- Function: pass a fingertip's push to a small switch inside a fuse monitor whose circuit is tied to the mains.
- Datum: housing's front face z = 0 (forward positive), key's centre x = y = 0.
- Housing: 2.5 mm wall with a 9.6 mm square opening. A flexible film is bonded over the front afterwards, and the key is pressed through it.
- Switch: a round plunger 3.5 mm in diameter, top at z = -2.1, travel 0.25 mm. The switch body's top is at z = -4.6.
- Nearest other key: 12 mm away, centre to centre in x.
- The key goes onto the switch before the housing closes over it, and must not fall out through the front before the film is on.
- Yearly need: 20,000.

With a film in front and a switch behind, the key needs no fastening. It lies loose on the plunger.

I mould it in PC-ABS V0, which insulates between finger and switch. The cap is 9 mm square, with 0.3 mm of play a side in the opening, and ends 0.1 mm behind the housing's face so that it does not lift the film.

A flange 10.6 mm square and 1 mm thick keeps it from falling out forward. It lies 0.4 mm behind the wall and leaves 1.4 mm to a neighbour of the same size.

A round pocket, 3.8 mm wide and 1.8 mm deep, centres the key on the plunger. The flange then stands 0.7 mm above the switch's body, so the 0.25 mm travel ends in the switch and not on the key. Flange, cap and pocket all open along one pull, so the mould has no slides.

The model, in FreeCAD:

```python
"""Enter key. The housing's front face, z = 0 in the brief, lies here at z = MONITOR_Z = 172.7."""

import math

import FreeCAD as App
import Part
from FreeCAD import Vector

DEPTH = 192.7
WALL = 2.5
DRAFT = 0.5
FIN_Z = -20
MONITOR_Z = DEPTH + FIN_Z
KEY = 9
SWITCH_H = 3.5
PLUNGER = 3.5
PLUNGER_H = 6
FLANGE_Z = MONITOR_Z - WALL - 0.4
BOARD_Z = 163
BOARD_T = 1.6
SWITCH_Z = BOARD_Z + BOARD_T

foot = SWITCH_Z + SWITCH_H + 0.7
flange = Part.makeBox(KEY + 1.6, KEY + 1.6, FLANGE_Z - foot,
                      Vector(-KEY / 2 - 0.8, -KEY / 2 - 0.8, foot))

# The wedge narrows along y, so it is turned to stand on z
top_z = MONITOR_Z - 0.1
low = KEY / 2
high = low - (top_z - FLANGE_Z) * math.tan(math.radians(DRAFT))
cap = Part.makeWedge(-low, FLANGE_Z, -low, -high, -high,
                     low, top_z, low, high, high)
cap = cap.rotated(Vector(0, 0, 0), Vector(1, 0, 0), 90)

hole = Part.makeCylinder((PLUNGER + 0.3) / 2, SWITCH_Z + PLUNGER_H - foot, Vector(0, 0, foot))

key = flange.fuse(cap).cut(hole).removeSplitter()

result = key
Part.show(result)
```
